Swinging arms and an idler roller in a tape head need something fixed to turn on. It spans two steel side plates whose inner faces are 72 mm apart. Each plate is 2.5 mm thick and has a countersunk hole for an M4 screw on the axis.

The arms come with polymer bushes of 8.03 mm bore, and the idler has a plain 8.2 mm bore. Measured from either plate's inner face, the bushes are centred between 2 and 6.5 mm in. Together they bring up to 200 N across the axis, half at each end. The arms rock through up to 67 degrees with every carton.

There is cardboard dust and no regular oiling. The piece also sets the distance between the plates. We need 1,200 a year.

A plain bar does both jobs here: its ends space the plates and its surface carries the bushes. It is 72 mm long, faced square, and tapped M4 for 9 mm at both ends. A 10 mm countersunk screw passes the 2.5 mm plate and engages 7.5 mm of thread.

The diameter is 7.95 mm, ground centreless, which leaves 0.08 mm in the bushes. Dry polymer needs a smooth, rust-free surface. Stainless 303 gives that without plating, and it machines easily.

Strength doesn't decide the size. With 100 N at 6.5 mm from a plate, the moment is 650 N mm. The section there is weakened by the thread to about 46 mm³, so the stress is 14 MPa. There are no grooves or shoulders, so the bar goes in either way round. Small chamfers of 0.3 mm lead it into the bushes.

The part in CadQuery (millimetres):

```python
"""Pivot shaft."""

import math
import cadquery as cq

M4 = 4
M4_CORE = 3.3
TAP_DEPTH, DRILL_DEPTH = 9, 11.5
DRILL_POINT = 140
BREAK = 0.3  # lead-in on turned ends
SHAFT_D = 7.95
INNER = 36  # middle to the inside of a side plate


def blind_hole(depth, drilled, d=M4, core=M4_CORE):
    """A tapped hole down from z = 0."""
    tip = drilled + core / 2 / math.tan(math.radians(DRILL_POINT / 2))
    return (
        cq.Workplane("XZ")
        .polyline([
            (0, 0),
            (0, -tip),
            (core / 2, -drilled),
            (core / 2, -depth),
            (d / 2, -depth),
            (d / 2, -BREAK),
            (d / 2 + BREAK, 0),
        ])
        .close()
        .revolve(360, (0, 0), (0, 1))
    )


d = SHAFT_D
length = 2 * INNER

hole = blind_hole(TAP_DEPTH, min(DRILL_DEPTH, length / 2 - 2))

result = (
    cq.Workplane("XY")
    .circle(d / 2)
    .extrude(length)
    .edges("%CIRCLE")
    .chamfer(BREAK)
    .cut(hole.translate((0, 0, length)))
    .cut(hole.rotate((0, 0, 0), (1, 0, 0), 180))
)
```
